Chaff slides down a chute and out through a machine's front panel. This is the chute's side wall; the same piece serves left and right. Positions are from the outlet's lower edge at the panel's back face, rearward and up.

- Floor: 2 mm steel, 448 mm long, its top rising from the datum at 37 degrees; welded to the wall.
- Panel: welded along the wall's front edge.
- Shield: 2 mm steel, from 275 mm up at the panel, falling rearward at 22 degrees for 195 mm; welded to the wall.
- Support rail: a 40 x 40 x 5 mm steel angle. It has a vertical face beside the wall, with M8 bolts at 60 and 325 mm back, 292 mm up. A flange above it has its underside 311 mm up.
- Cross rail: 4 mm thick behind the panel, from 285 mm up.
- Load: 150 N, shared by two walls.
- 1,200 a year.

With 75 N to carry, sheet is enough. The wall is 2 mm DC01, like the sheets it is welded to, laser-cut as a flat outline without bends. Being flat, it serves either side.

The lower edge follows the floor at 37 degrees but starts 6 mm lower. Nearly 3 mm of wall then shows below the floor, as a ledge for the weld. The rear edge ends level with the floor's upper end.

The front edge lies against the panel up to 283 mm. Above that a notch 6 mm deep leaves 2 mm to the cross rail, both below and behind it. The top edge, at 304 mm, stays 7 mm under the support rail's flange. A rolled angle of this size has a root radius of about 6 mm. Only 3 mm under the flange, the top edge would meet that radius, which would hold it 0.8 mm off the rail's face.

Two 9 mm holes take the M8 bolts, with enough play to line up a welded chute with a welded frame.

CAD program (CadQuery, mm):

```python
"""Chute cheek."""

from math import cos, radians, sin
import cadquery as cq

TOP = 770
ANGLE, ANGLE_T = 35, 4
CLEAR = {5: 5.5, 6: 6.6, 8: 9, 10: 11}  # clearance holes
SHEET = 2
OUTLET_Z = (450, 725)
CHUTE_SLOPE, CHUTE_L, CHUTE_TOP = 37, 448, 754  # the top clears the support rail's root radius
CHUTE_Y, CHUTE_Z = (60, 325, 420, 655), 742  # bolts through the support rails; the first two hold this wall


def polar(r, angle):
    return cq.Vector(r * cos(radians(angle)), r * sin(radians(angle)))


foot = cq.Vector(0, OUTLET_Z[0] - 6)
apex, notch = foot + polar(CHUTE_L, CHUTE_SLOPE), TOP - ANGLE - 2
cheek = (
    cq.Workplane("XY", origin=(0, -OUTLET_Z[0], 0))
    .polyline(
        [
            (foot.x, foot.y),
            (apex.x, apex.y),
            (apex.x, CHUTE_TOP),
            (ANGLE_T + 2, CHUTE_TOP),
            (ANGLE_T + 2, notch),
            (0, notch),
        ]
    )
    .close()
    .pushPoints([(y, CHUTE_Z) for y in CHUTE_Y[:2]])
    .circle(CLEAR[8] / 2)
    .extrude(SHEET)
)

result = cheek
```
